Safety fence, 2 m high, on a concrete floor. Its posts are steel tubes, 50 mm square with 3 mm walls, and each needs a foot that fixes it to the floor.

Take a person falling against the mesh as 300 N at 1.2 m up, all on one post and square to the fence. Post and foot are washed as one piece, and the post's top is plugged later, so water must be able to leave at the bottom. The foot may reach at most 100 mm from the post's middle, or people trip over it. The fitter drills and fixes from above with the post standing. Volume is 1,300 a year.

The push gives 300 x 1.2 = 360 N m at the floor. I use a plate with one anchor on each side of the post, set square to the fence. It is S235, 12 mm thick, laser-cut, welded to the tube and painted black.

The plate is 150 x 60, so it reaches 75 from the post's middle. The anchor holes are 12 mm and sit 55 out, 30 from the post's face, where a drill and a socket get down beside the tube. Under the push, the plate tips about its far edge, 130 from the pulled anchor: 360 / 0.13 = 2.8 kN. The floor presses back as hard at that edge, 50 from the post's face, and bends the plate there with 2,800 x 50 / (60 x 12² / 6) = 97 MPa, which S235 bears.

A third 12 mm hole in the middle opens into the tube and drains the wash water. Set along the fence instead of across it, the foot is much weaker, so the drawing must show which way it goes.

CAD program (build123d, mm):

```python
"""Post foot."""

from build123d import *

POST_FOOT = (150, 60, 12)

with BuildPart() as foot:
    with BuildSketch():
        RectangleRounded(*POST_FOOT[:2], 8)
        with Locations((-55, 0), (0, 0), (55, 0)):      # two anchors and a drain
            Circle(6, mode=Mode.SUBTRACT)
    extrude(amount=POST_FOOT[2])

result = foot.part
```
